This part joins a boiler's gas pipe to its injector and holds both on the burner's front plate. The datum is the centre of its rear face, on the injector's axis.

- The injector screws in from the rear: M10 x 1, 12 mm of thread.
- A steel pipe of 15 mm outside diameter arrives on the same axis from the front and is joined gas-tight.
- Four M5 studs pass through at 44 mm left and right and 12 mm above and below. They reach 30.7 mm forward of the rear face and also take washers and nuts.
- A flat gasket seals the rear face round an 18 mm hole.
- Room: 33 mm above the axis and 25 below.
- The valve's weight and a push on its knob come to 70 N downward, 61 mm forward of the rear face.
- The front plate behind it may reach 200 °C.
- 3,000 per year.

Pipe and injector share one axis, so a single block can hold both, and its thickness is their sum. A 7 mm socket for the pipe and 13 mm of metal for the 12 mm thread make 20. With a washer and nut this still fits on the studs.

I saw it from bright 40 x 20 flat bar in S235, which silver brazes well to the steel pipe and needs no milling on its faces. Drilling, counterboring and tapping in one set-up keep the jet in line with the pipe. The socket is 15.08 wide, leaving a thin gap for the braze.

At 106 long, the block has metal beyond the studs, whose holes are 5.5. The 70 N load tips it about its lower edge: 70 x 61 / 32 is 133 N, shared by the two upper studs. That is little for M5. It is zinc plated after brazing.

CAD program (CadQuery, mm):

```python
"""Manifold flange."""

import cadquery as cq

CLEAR_M5 = 5.5
BURNER_STUDS = [(s * 44, k * 12) for s in (-1, 1) for k in (-1, 1)]
MANIFOLD_FLANGE = (106, 40, 20)
SOCKET = 7
PIPE_SEAT = 15.08

result = (
    cq.Workplane("XY")
    .box(*MANIFOLD_FLANGE, centered=(True, True, False))
    .faces(">Z")
    .workplane()
    .cboreHole(10, PIPE_SEAT, SOCKET)  # M10 x 1 for the injector
    .pushPoints(BURNER_STUDS)
    .hole(CLEAR_M5)
)
```
